An arm's hub turns on a pin between the two cheeks of a welded fork. This part keeps the hub's bearing away from the cheek, one on each side.

- Datum: the middle of the fork, along the pin.
- The bearing's face is at 66 mm, flush with the turning hub. Only its inner ring, 25 mm bore and about 33 mm outside, may be touched.
- The cheek's inner face is at 70 mm, but welding shifts it by up to 1 mm.
- A pack of shim rings, 25 x 35 mm, goes between this part and the cheek. It is nominally 1 mm thick, chosen from 0 to 2 mm.
- Leave 0.1 mm of play on each side.
- Pin: 24.98 mm, pushed through last.
- Side load: 300 N. Damp surroundings.
- 40 a year.

Of the 4 mm between bearing and cheek, the shims take 1 and the play 0.1, so the ring is 2.9 mm long. The shims then correct the fork either way, and this ring never needs fitting.

The outside is 30 mm. That stays inside the bearing's inner ring, so nothing rubs on the turning hub. The bore is 25.2 mm: the pin slides through without catching, and the ring still hangs nearly central.

The load is trifling, 300 N on an end face of 173 mm² or 1.7 MPa, so plain S235 will do, zinc-plated against damp. It is turned and parted off from bar, which gives flat, parallel faces. The edges are broken by only 0.2 mm, because more would eat into faces just 2.4 mm wide.

The model, in build123d:

```python
"""Elbow spacer. Its axis is z, from its end at the bearing (z = 0, which is 66 mm from the middle of the fork) toward the cheek."""

from math import radians, tan
from build123d import *

HUB_Y = 66
PIN_D = 25
SPACER_D = 30
ELBOW_IN = 70
SEAT_D = 9
SEAT_RELIEF = 2.5
SEAT_SLOPE = 2 * tan(radians(30))


def outline(points, plane=Plane.XY):
    """A closed sketch through (x, y) or (x, y, corner radius)."""
    with BuildSketch(plane) as sketch:
        Polygon(*[p[:2] for p in points], align=None)
        for x, y, *radius in points:
            if radius and radius[0]:
                fillet(sketch.vertices().sort_by_distance((x, y, 0))[0], radius[0])
    return sketch.sketch


def chamfered(profile):
    """Corners (radius, z) of a turned profile, given as (diameter, z) or (diameter, z, chamfer)."""
    points, out = [Vector(p[0] / 2, p[1]) for p in profile], []
    for k, (point, given) in enumerate(zip(points, profile)):
        ends = [point + (points[(k + way) % len(points)] - point).normalized() * given[2] for way in (-1, 1)] if len(given) > 2 else [point]
        out += [(end.X, end.Y) for end in ends]
    return out


def half_section(profile):
    return outline(chamfered(profile), Plane.XZ)


def sleeve(outer, inner, length, edge=0.4):
    """The profile of a plain turned ring or tube."""
    return [(inner, 0, edge), (outer, 0, edge), (outer, length, edge), (inner, length, edge)]


def cone_at(d, screwed):
    """How deep in a threaded port, with a conical seat behind its thread, the cone has the diameter d."""
    return screwed + SEAT_RELIEF + (SEAT_D - d) / SEAT_SLOPE


def core_size(bore):
    return round((bore.d - bore.pitch) * 20) / 20


def drill(bores):
    """Cuts holes into the part being built. A blind thread is drilled three pitches deeper, and ends in the drill's point."""
    for bore in bores:
        mouth = [(bore.sink, 0), (bore.d, (bore.sink - bore.d) / 2)] if bore.sink else [(bore.d, 0)]
        foot = [(bore.d, bore.depth), (0, bore.depth)]
        if bore.seat:
            floor = cone_at(bore.seat, bore.depth)
            foot = foot[:1] + [(core_size(bore), bore.depth), (core_size(bore), floor), (bore.seat, floor), (0, cone_at(0, bore.depth))]
        elif bore.blind:
            core, depth = core_size(bore), bore.depth + 3 * bore.pitch
            foot = foot[:1] + ([(core, bore.depth), (core, depth)] if bore.pitch else []) + [(0, depth + 0.3 * core)]
        corners_rz = [(d / 2, 0, z) for d, z in [(0, 0), *mouth, *foot]]
        tool = Solid.revolve(Face(Wire.make_polygon(corners_rz)), 360, Axis.Z)
        add(Location(Plane(bore.at, z_dir=bore.along)) * tool, mode=Mode.SUBTRACT)


SHIM_T, SPACER_PLAY = 1, 0.1
ELBOW_SPACER = sleeve(SPACER_D, PIN_D + 0.2, ELBOW_IN - HUB_Y - SHIM_T - SPACER_PLAY, 0.2)
profile = ELBOW_SPACER
bores = ()

with BuildPart() as piece:
    revolve(half_section(profile), Axis.Z)
    drill(bores)

result = piece.part
```
